Behind the connector panel in a robot's base, a shelf carries electronics, earths them and anchors the cable harness; it comes out with the panel through an opening 150 mm wide, its corners rounded to a 10 mm radius. Measure from the line of two M4 screws, 110 mm apart, that come through the panel from outside: other cut-outs start 11.5 mm above it, and the opening's lower edge lies 21.5 mm below. On a level 12 mm below the line stand a 130 by 56 mm board, on four M3 spacers at 121 by 47 mm centred 63 mm inward, and an earth bar on two M5 screws 90 mm apart, 108 mm inward. The harness is strapped down with cable ties on the centre line, 176 mm inward, and may be pulled with 50 N. We build 300 a year.

The shelf has to conduct, hold threads and take a pull at its far end. One piece of 5 mm S235, laser-cut and bent once, does all three, and zinc plating keeps its contacts conductive. Five millimetres gives the M5 earth screws a full diameter of thread, so no nuts are needed behind the panel. The two M4 holes in the lip begin only 5 mm from the bend, which would pull them oval if they were cut in the flat, so they are drilled and tapped after bending. The pull makes 50 N × 176 mm = 8.8 N m at the bend, only 16 MPa over the 136 mm width. That width leaves 7 mm each side in the opening. The lip ends 11 mm above the screw line, just under the cut-outs, and the underside clears the opening's edge by 4.5 mm. The gap is smallest at the opening's rounded lower corners, 3.7 mm. Beyond the earth bar the sheet narrows to a 24 mm tongue for the cable ties, and its end widens to 34 mm so that they cannot slip off.

The part in FreeCAD (millimetres):

```python
"""Tray. Z is up and -Y inward; the line of the two M4 screws lies on the panel's inner face, at y = 10 and z = 17."""

import FreeCAD as App
import Part
from FreeCAD import Vector


def corners(width, height, x=0, y=0):
    return [(x + i * width / 2, y + j * height / 2) for i, j in ((-1, -1), (1, -1), (1, 1), (-1, 1))]


def pair(apart, x=0, y=0):
    return [(x - apart / 2, y), (x + apart / 2, y)]


def tapped(spots, size, depth, way):
    return [Part.makeCylinder(size / 2, depth, spot, way) for spot in spots]


def polygon(points):
    """A closed outline."""
    return Part.Face(Part.makePolygon(points + points[:1]))


TRAY_T, TRAY_W, TRAY_LEN, TRAY_TONGUE, TRAY_LIP, TRAY_SCREW_UP = 5, 136, 120, 180, 18, 7
TRAY_BOLTS = pair(110)
ENCODER_BOARD = (130, 56)
ENCODER_BOARD_Y = -53
ENCODER_BOARD_HOLES = corners(ENCODER_BOARD[0] - 9, ENCODER_BOARD[1] - 9, y=ENCODER_BOARD_Y)
STANDOFF_TAPS = tapped([Vector(x, y, TRAY_T) for x, y in ENCODER_BOARD_HOLES], 3, TRAY_T, Vector(0, 0, -1))
EARTH_BAR_Y = -98
EARTH_FEET = pair(90, y=EARTH_BAR_Y)
EARTH_TAPS = tapped([Vector(x, y, TRAY_T) for x, y in EARTH_FEET], 5, TRAY_T, Vector(0, 0, -1))
SCREW_TAPS = tapped([Vector(x, 2 * TRAY_T, 2 * TRAY_T + TRAY_SCREW_UP) for x, _ in TRAY_BOLTS], 4, TRAY_T, Vector(0, -1, 0))
TRAY_CUTS = STANDOFF_TAPS + EARTH_TAPS + SCREW_TAPS


def fold(foot, width, lip, t):
    """A sheet angle with an inside radius of one thickness: the foot ends at y = 0, where the bend begins."""
    half = width / 2
    flat = foot.extrude(Vector(0, 0, t))
    section = polygon([Vector(-half, 0, 0), Vector(half, 0, 0), Vector(half, 0, t), Vector(-half, 0, t)])
    bend = section.revolve(Vector(0, 0, 2 * t), Vector(1, 0, 0), 90)
    upright = Part.makeBox(width, t, lip, Vector(-half, t, 2 * t))
    return flat.multiFuse([bend, upright]).removeSplitter()


def tray_foot():
    """The foot, to whose tongue the harness is tied."""
    half = TRAY_W / 2
    side = [(half, 0), (half, -TRAY_LEN), (12, 30 - TRAY_TONGUE), (12, 7 - TRAY_TONGUE), (17, 7 - TRAY_TONGUE), (17, -TRAY_TONGUE)]
    return polygon([Vector(-x, y, 0) for x, y in side] + [Vector(x, y, 0) for x, y in side[::-1]])


tray = fold(tray_foot(), TRAY_W, TRAY_LIP, TRAY_T)
tray = tray.cut(TRAY_CUTS)

result = tray
Part.show(result)
```
